A small part is needed to hold the deburring disc of a gear hobbing machine, and with it the switch that reports an open gripper jaw. Positions are in mm: x and y from the work's axis, z from the table's face.

- It stands on an arm whose top, 24 x 36, is centred on x 76, y -88 at z 108, with two M6 holes 16 apart along y.
- Disc: 56 across, 6 thick, hole 6.6, centred on x 44, y -26. Its underside lies at z 138.9, which leaves 0.1 between its upper face and the gear.
- Switch: M8 x 1, upright at x 72, y -44, looking up, with its sensing face at z 150. Its thread ends 42 below that face.
- The work's fixture turns beside it: 62 across from z 80 to 96, narrowing to 44 at z 110.
- The gripper works above z 150.
- Steel chips fall on it.
- Yearly need: 60.

The disc's axis lies about 50 mm beyond the arm, and the disc must lie parallel to the gear, because the gap is only 0.1 mm. Foot, plate and disc seat are therefore milled from one piece of C45 flat bar.

The plate is 17 mm thick. That gives the switch 17 turns of thread, and leaves 10 mm of steel under the two M6 heads, which are sunk 7 mm.

Only a boss of 14 mm diameter rises the last 13.9 mm to the disc, so the plate need not be 31 mm thick all over. The disc's M6 thread is 17 mm deep and runs through the boss into the plate.

The plate ends 9 mm beyond the disc's axis. Its nearest point is then about 41 mm from the work's axis, about 17 mm clear of the turning fixture.

CAD program (build123d, mm):

```python
"""Disc holder.

x and y run from the work's axis, as in the brief. z runs from the floor: the table's face lies at z 980.
"""

import math
from functools import cache
from typing import NamedTuple
from build123d import *

RIGHT = (1, 0, 0)
REAR = (0, 1, 0)
DOWN = (0, 0, -1)
UP = (0, 0, 1)
BOTH = (-1, 1)
CUT = Mode.SUBTRACT
ON_BASE = (Align.CENTER, Align.CENTER, Align.MIN)
JAW_STROKE = 6


def at(point, way=UP, x=None):
    """A place whose z runs along way."""
    return Plane(point, x or (REAR if way[0] in BOTH else RIGHT), way).location


def span(half, middle=0):
    return middle - half, middle + half


def inset(pair, by):
    return pair[0] + by, pair[1] - by


def mid(pair):
    return (pair[0] + pair[1]) / 2


def rod(starts, way, d, length, mode=Mode.ADD):
    """A cylinder from one point, or from each of a list of points."""
    with Locations(*[at(p, way) for p in (starts if isinstance(starts, list) else [starts])]):
        Cylinder(d / 2, length, align=ON_BASE, mode=mode)


def bores(holes):
    """Several holes at once, each (place, diameter, length) along the z of its place."""
    add([Solid.make_cylinder(d / 2, length, Plane(place)) for place, d, length in holes], mode=CUT)


def turned(profile, place=Location(), mode=Mode.ADD):
    """An outline of (radius, z), revolved about the z of place."""
    with BuildSketch(Plane(place * Plane.XZ.location), mode=Mode.PRIVATE) as half:
        Polygon(*profile, align=None)
    revolve(half.sketch, Axis(place), mode=mode)


def rounded(outline):
    """A face from corners (u, v) or (u, v, radius)."""
    with BuildSketch(mode=Mode.PRIVATE) as face:
        Polygon(*[p[:2] for p in outline], align=None)
        for u, v, r in (p for p in outline if len(p) == 3):
            fillet(face.vertices().sort_by_distance((u, v, 0))[0], r)
    return face.sketch


def prism(axis, extent, outline, mode=Mode.ADD):
    """An outline in the other two coordinates, extruded along "x", "y" or "z"."""
    plane, way = {"x": (Plane.YZ.offset(extent[0]), RIGHT), "y": (Plane.XZ.offset(-extent[0]), REAR), "z": (Plane.XY.offset(extent[0]), UP)}[axis]
    with BuildSketch(plane, mode=Mode.PRIVATE) as section:
        if isinstance(outline, list):
            Polygon(*outline, align=None)
        else:
            add(outline)
    extrude(section.sketch, extent[1] - extent[0], dir=way, mode=mode)


PITCH = {4: 0.7, 5: 0.8, 6: 1, 8: 1.25, 10: 1.5, 12: 1.75, 16: 2}
CLEARANCE = {4: 4.5, 5: 5.5, 6: 6.6, 8: 9, 10: 11, 12: 13.5, 16: 17.5}
COUNTERBORE = {4: 8, 5: 10, 6: 11, 8: 15, 10: 18, 12: 20, 16: 26}
CAP_HEAD = {4: (7, 3), 5: (8.5, 4), 6: (10, 5), 8: (13, 6), 10: (16, 8), 12: (18, 10), 16: (24, 14)}  # ISO 4762: diameter, key
BUTTON_HEAD = {4: (7.6, 2.5), 5: (9.5, 3), 6: (10.5, 4), 8: (14, 5)}  # ISO 7380


@cache
def make_screw(d, length, button):
    head, key = (BUTTON_HEAD if button else CAP_HEAD)[d]
    high = 0.55 * d if button else d
    crown = [(head / 2, 0.08 * d), (0.43 * head, 0.3 * d), (0.22 * head, high)] if button else [(head / 2, 0.9 * d), (head / 2 - 0.1 * d, d)]
    with BuildPart() as screw:
        turned([(0, -length), (0.4 * d, -length), (d / 2, 0.1 * d - length), (d / 2, 0), (head / 2, 0), *crown, (0, high)])
        with BuildSketch(Plane.XY.offset(high)):
            RegularPolygon(key / 2, 6, major_radius=False)
        extrude(amount=-0.55 * high, mode=CUT)
    return screw.part


class Screws(NamedTuple):
    d: int
    length: float
    grip: float  # from under the head to the tapped piece
    seats: list  # under the heads, z pointing out
    sink: float = 0  # depth of the counterbore
    button: bool = False
    frame: Location = Location()

    def name(self):
        return f"{'ISO7380' if self.button else 'ISO4762'} M{self.d}x{self.length}"

    def piece(self):
        return f"{'Button' if self.button else 'Cap'} screw M{self.d}x{self.length}"

    def tapped(self):
        """The depth of its holes in the tapped piece."""
        return self.length - self.grip + 3 * PITCH[self.d]

    def placed(self, place):
        return self._replace(seats=[place * seat for seat in self.seats])

    def copies(self):
        return [self.frame * seat * make_screw(self.d, self.length, self.button) for seat in self.seats]


def seats(way, xs, ys, zs):
    """Screw seats at every combination of the coordinates, each one number or several."""
    xs, ys, zs = (v if isinstance(v, (list, tuple)) else [v] for v in (xs, ys, zs))
    return [at((x, y, z), way) for x in xs for y in ys for z in zs]


def clear(*patterns):
    bores([(seat * Pos(0, 0, -p.grip), CLEARANCE[p.d], p.grip) for p in patterns for seat in p.seats] + [(seat, COUNTERBORE[p.d], p.sink) for p in patterns if p.sink for seat in p.seats])


def tap(*patterns):
    bores([(seat * Pos(0, 0, -p.grip - p.tapped()), p.d, p.tapped()) for p in patterns for seat in p.seats])


SWITCH_THREAD = (8, 1)
SWITCH_NUT = (21, 25)


class Drilling(NamedTuple):
    start: tuple
    way: tuple  # into the piece
    d: float
    depth: float
    mouth: tuple = ()  # its thread

    def place(self):
        return at(self.start, tuple(-v for v in self.way))


def drill(drillings):
    bores([(at(hole.start, hole.way), hole.d, hole.depth) for hole in drillings])
    if any(hole.mouth for hole in drillings):
        bores([(at(hole.start, hole.way), *hole.mouth[::2]) for hole in drillings if hole.mouth])


def switch_seat(place, start, end, deep):
    """The tapped hole for a proximity switch, between two distances from its sensing face."""
    way = place.z_axis.direction * math.copysign(1, end - start)
    return Drilling(tuple((place * Pos(0, 0, start)).position), tuple(round(v) for v in way), SWITCH_THREAD[0] - SWITCH_THREAD[1], deep, (*SWITCH_THREAD, abs(end - start)))


WORK_D = 56
WORK_Z = (1125, 1170)
DISC_AT = (44, -26)
DISC_Z = span(3, WORK_Z[0] - 3.1)
DISC_SCREWS = Screws(6, 20, 6, seats(UP, *DISC_AT, DISC_Z[1]))
RISER_X = (64, 88)
RISER_Y = (-106, -70)
HOLDER_Z = (1088, 1105)
HOLDER_SCREWS = Screws(6, 20, 10, seats(UP, mid(RISER_X), inset(RISER_Y, 10), HOLDER_Z[0] + 10), 7)
LIFT_PLATE_Z = (1170, 1180)
GRIPPER_Z = (1130, LIFT_PLATE_Z[0])
FINGER_Y = WORK_D / 2 + JAW_STROKE - 1
JAW_SWITCH = at((72, -FINGER_Y - 11, GRIPPER_Z[0]), DOWN)
JAW_SWITCH_SEAT = [switch_seat(JAW_SWITCH, SWITCH_NUT[1], GRIPPER_Z[0] - HOLDER_Z[0], HOLDER_Z[1] - HOLDER_Z[0])]

(x, y), (left, right), (near, far) = DISC_AT, RISER_X, RISER_Y
with BuildPart() as holder:
    prism("z", HOLDER_Z, rounded([(left, near, 3), (right, near, 3), (right, y - 18, 10), (x + 10, y + 9, 5), (x - 9, y + 9, 5), (x - 9, y - 8, 5), (left, far, 10)]))
    rod((x, y, HOLDER_Z[1]), UP, 14, DISC_Z[0] - HOLDER_Z[1])
    drill(JAW_SWITCH_SEAT)
    clear(HOLDER_SCREWS)
    tap(DISC_SCREWS)

result = holder.part
```
